A drone's battery bay breathes through a slot in each flank. A thin water-repellent membrane closes the slot, and it needs a guard against fingers, grit and direct spray.

The guard sits in a recess 72 × 5.6 mm with 1.5 mm corner radii, 1.0 mm deep from the outer skin. At the bottom is a ledge 1.2 mm wide, which leaves a through-opening of 69.6 × 3.2 mm. The membrane, 0.2 mm thick, lies on the ledge under the guard.

The guard must end flush with the skin, press the membrane's edge down evenly, and leave at least 110 mm² open. No gap may be wider than 3 mm. It lives outdoors in sun and rain. Quantity: 40,000 a year.

With 0.2 mm of the recess taken by the membrane, 0.8 mm is left for a flush guard. I make it a flat plate of 71.9 × 5.5 mm, 0.05 mm clear all round for bonding.

Eight round-ended slots, each 7 × 2.4 mm at 8.6 mm pitch, open 8 × 15.6 = 125 mm². The bars between them are 1.6 mm wide. The long rims are 1.55 mm, so they cover the 1.2 mm ledge and clamp the membrane along its whole edge.

At 0.8 mm the plate needs a stiff plastic, so it is injection moulded in PA6-GF30. Its edge and back both seat, and a gate scar on either would hold it off. The gate therefore stands on the outer face of the middle bar.

CAD program (OpenSCAD, mm):

```openscad
// Long grille.

$fn = 96;

GAP = 0.1;
length = 72;
high = 5.6;
corner = 1.5;
GRILLE_T = 0.8;

slot_length = 7;
slot_high = high - 3.2;
slot_pitch = 8.6;
slots = round(length / 9);

module vent_outline(grow = 0) {
    offset(r = corner + grow)
        square([length - 2 * corner, high - 2 * corner], center = true);
}

module slot(long, wide) {
    hull()
        for (side = [-1, 1])
            translate([side * (long - wide) / 2, 0])
                circle(d = wide);
}

linear_extrude(height = GRILLE_T)
    difference() {
        vent_outline(-GAP / 2);
        for (i = [0 : slots - 1])
            translate([(i - (slots - 1) / 2) * slot_pitch, 0])
                slot(slot_length, slot_high);
    }
```
